The gear hub on a robot joint's hollow motor shaft has to be clamped, and the same nut should carry a seal that keeps grease out of the shaft's bore.

Take the gear hub's front face as zero and measure forward. The shaft's M24 × 1 thread runs from 0.8 to 6; its bore is 19 mm. A hard sleeve of 18.96 mm, on the slow output, reaches in from the front. It ends at 6.5, and its full diameter starts at 7.8. The lip seal is 19 × 25 × 3 and must run on that full diameter. The output's own face stands at 11 and must not be touched.

Round the nut there is a 38 mm hole in the gear. The fitter tightens from the front, before the output is on. Thrust is 156 N either way at 2,020 rpm. Make 1,200 a year.

Clamping and sealing both fit in one turned piece of C45, 32 mm across and 10.4 mm long. It stops 0.6 mm short of the output's face and leaves 3 mm all round in the gear's hole for a socket.

The seal's pocket, 25 mm and 3 mm deep, is at the very front. That puts the lip about 9.4 mm ahead of the hub, on the sleeve's full diameter. A step of 21 mm bore stops the seal from being pressed too far and clears the sleeve by 1 mm.

Behind the step, a relief groove gives the threading tool its run-out, and the thread follows. About 4 mm of it engages the shaft, ample for 156 N. Thread locker, all round the thread, keeps the nut from working loose and stops grease from creeping along the thread into the bore.

Four slots, 5 mm wide and 4 mm long, take the socket from the front. They are only 1.7 mm deep, which keeps 1.8 mm of metal round the seal. The nut is blackened.

The model, in build123d:

```python
"""Shaft nut. Clamps the gear hub, and the bearing behind it, on the motor shaft, and carries the seal that runs on the output's sleeve.

z = 0 is the nut's front face and z runs back to the gear hub's front face at 10.4, so a place that the brief gives lies at 10.4 less its figure.
PLUG_WEB_Z (the hub's front face) and NUT_Z (the nut's) are measured back from the front of the whole joint.
"""

from collections import namedtuple
from build123d import *

Pattern = namedtuple("Pattern", "circle count first odd", defaults=[0])  # odd: how far the last one stands out of step
REAR = 0
EDGE = 0.4
PLUG_WEB_Z = 20
SLEEVE_D = 19
TUBE_SEAL = (SLEEVE_D, 25, 3)
SHAFT_BORE = 19
NUT_THREAD = 24
RELIEF_W = 1.6
NUT_Z, NUT_D, NUT_SLOTS, NUT_SLOT_W, NUT_SLOT_L = 9.6, 32, Pattern(28.6, 4, 45), 5, 4


def corners(rows):
    """The section's corners as (radius, z), with its chamfers cut."""
    plain, out = [Vector(row[0] / 2, row[1]) for row in rows], []
    for k, (row, here) in enumerate(zip(rows, plain)):
        near = (plain[k - 1], plain[(k + 1) % len(rows)])
        out += [here + (other - here).normalized() * row[2] for other in near] if len(row) > 2 else [here]
    return [(round(p.X, 4), round(p.Y, 4)) for p in out]


def section(rows):
    with BuildSketch(Plane.XZ) as sketch:
        Polygon(*corners(rows), align=None)
    return sketch.sketch


def around(pattern, z=0, side=REAR):
    angles = [pattern.first + 360 * k / pattern.count + pattern.odd * (k == pattern.count - 1) for k in range(pattern.count)]
    return [Rot(0, 0, angle) * Pos(pattern.circle / 2, 0, z) * Rot(side, 0, 0) for angle in angles]


NUT_L, NUT_RELIEF_Z = PLUG_WEB_Z - NUT_Z, TUBE_SEAL[2] + 0.9
SHAFT_NUT = [
    (TUBE_SEAL[1], 0, EDGE), (NUT_D, 0, EDGE), (NUT_D, NUT_L, EDGE), (NUT_THREAD, NUT_L, 0.2), (NUT_THREAD, NUT_RELIEF_Z + RELIEF_W),
    (NUT_THREAD + 0.4, NUT_RELIEF_Z + RELIEF_W), (NUT_THREAD + 0.4, NUT_RELIEF_Z), (SHAFT_BORE + 2, NUT_RELIEF_Z), (SHAFT_BORE + 2, TUBE_SEAL[2]), (TUBE_SEAL[1], TUBE_SEAL[2])]

with BuildPart() as nut:
    revolve(section(SHAFT_NUT), Axis.Z)
    with BuildSketch():
        with Locations(*around(NUT_SLOTS)):
            RectangleRounded(2 * NUT_SLOT_W, NUT_SLOT_W, 1.6, align=(Align.MIN, Align.CENTER))
    extrude(amount=NUT_SLOT_L, mode=Mode.SUBTRACT)

result = nut.part
```
